- Closes the top of a lifter's mast and passes the whole load from the lifting eye into it.
- The mast is a square tube, 50 mm outside and 44 mm inside, with 5 mm outer corner radii.
- The eye is an upright plate, 12 mm thick. Its foot is 42 mm long and is welded on centrally, parallel to two of the mast's walls.
- The eye pulls up with 2.9 kN.
- All joints are welded, and coated afterwards.
- Yearly need: 80.

The eye's foot stands over the hollow of the tube, so this plate has to carry its pull sideways to the walls. From the foot's face to the wall's inner face is 22 − 6 = 16 mm. Half the pull on each side gives 1.45 kN × 16 mm = 23 N m, over the foot's 42 mm.

At 6 mm that is 92 MPa, against 235 for S235. A plate as thin as a 3 mm tube wall would see four times as much, 370 MPa, and would bulge.

The outline repeats the mast's, 50 mm square with 5 mm corners, so the weld runs round one flush edge and nothing sticks out to catch a hand or a hose. It is laser-cut and tumbled; there are no holes and no machining.

The part in CadQuery (millimetres):

```python
"""Mast cap."""

import cadquery as cq

MAST = 50
MAST_CAP = (MAST, MAST, 6)

size = MAST_CAP

result = (
    cq.Workplane("XY")
    .box(*size, centered=(True, True, False))
    .edges("|Z")
    .fillet(5)
)
```
